Four lithium cells, up to 21.7 mm across, 70.2 mm long and 70 g each, lie level in a drone, two on two, and a pair of these pieces binds them into a pack; 600 pieces a year. The pack stands on a deck with 3.5 mm holes 8 mm ahead of its middle and 12 mm behind it, and must seat only one way round. The lid is 48.5 mm above the deck, with stops over each piece that reach down to 46.4 mm, a wall stands 26.5 mm ahead of the middle, and a bracket 24 mm behind it reaches up to 37 mm. At full thrust the pack bears down with 36 N per kilogram, two 3.4 mm power leads pass over the upper rear cell and must not pull on their joints, and thin balance leads run between the cells.

The cells press on each piece with about half of 0.28 kg x 36 N/kg, or 5 N, so room matters more than strength. It is a 6 mm slice of PA12, printed from powder with the bores upright to keep them round.

The four bores are 22 mm, which leaves 0.15 mm round the largest cell for adhesive. They stand 22.2 mm apart, so the walls between them would be 0.2 mm slivers. A square opening in the middle removes those, leaves four firm cusps between the cells, and gives the balance leads their way.

Outside it is 47 mm long and 45.8 mm high, which fits between wall and bracket and leaves 2.7 mm under the lid, 0.6 mm under its stops and 0.8 mm at the eye. Two 2.9 mm pegs enter the deck. Their distances from the middle are unequal, so a reversed pack would have to stand 4 mm further back to enter the holes, and the bracket, 0.5 mm behind the piece, keeps it from doing so.

A double eye on the upper rear corner guides the power leads through 3.7 mm holes, above the bracket. The holes are 0.3 mm wider than the leads, to let them through, and alone would let a pull slide them on to their joints. Both leads are therefore bonded in the eye with neutral-cure silicone adhesive, which doesn't corrode copper, with a little slack left toward the joints, and it cures before the pack is fitted. The eye is 3.6 mm thick and its two holes just run together, which leaves about 35 mm2 of bond on each lead. At a cautious 0.5 N/mm2 that holds 17 N, against 3 N if the pack is lifted by one lead. Both pieces have the eye, so one shape serves both places.

The part in CadQuery (millimetres):

```python
"""Cell holder. Its origin is the middle of the four bores, 22.9 mm above the deck; -Y is ahead."""

import math
import cadquery as cq

CELL_BAY = 22
CELL_PITCH = 22.2
HOLDER = 45.8
HOLDER_L = 47
HOLDER_W = 6
PEG_YS = (-8, 12)  # unequal, so that the pack seats only one way round
LEAD_EYE_R, LEAD_EYE_ANGLES, PACK_LEAD_D = 13.5, (37, 52), 3.4  # about the upper rear cell; 14 AWG


def polar(r, angle):
    return r * math.cos(math.radians(angle)), r * math.sin(math.radians(angle))


LEAD_EYES = [tuple(CELL_PITCH / 2 + v for v in polar(LEAD_EYE_R, angle)) for angle in LEAD_EYE_ANGLES]

bores = (
    cq.Workplane("YZ")
    .rarray(CELL_PITCH, CELL_PITCH, 2, 2)
    .circle(CELL_BAY / 2)
    .extrude(HOLDER_W, both=True)
)
holder = (
    cq.Workplane("XY")
    .box(HOLDER_W, HOLDER_L, HOLDER)
    .edges("|X")
    .fillet((HOLDER - CELL_PITCH) / 2)
    .cut(bores)
    # leaves four cusps between the cells, and a way for the balance leads
    .cut(cq.Workplane("XY").box(2 * HOLDER_W, CELL_PITCH + 5.4, CELL_PITCH + 5.4))
)

# an eye takes the strain of the two main leads, which are bonded in it
eye = (
    cq.Sketch()
    .push(LEAD_EYES)
    .circle(PACK_LEAD_D / 2 + 1.35)
    .reset()
    .push([(CELL_PITCH / 2, CELL_PITCH / 2)])
    .circle(CELL_BAY / 2, mode="s")
    .reset()
    .clean()
)
lead_holes = cq.Sketch().push(LEAD_EYES).circle(PACK_LEAD_D / 2 + 0.15).reset().clean()
holder = holder.union(cq.Workplane("YZ").placeSketch(eye).extrude(1.8, both=True))
holder = holder.cut(cq.Workplane("YZ").placeSketch(lead_holes).extrude(HOLDER_W, both=True))

pegs = (
    cq.Workplane("XY", origin=(0, 0, -HOLDER / 2))
    .pushPoints([(0, y) for y in PEG_YS])
    .circle(1.45)
    .extrude(-2.2)
)
holder = holder.union(pegs).edges("<Z").chamfer(0.4)

result = holder
```
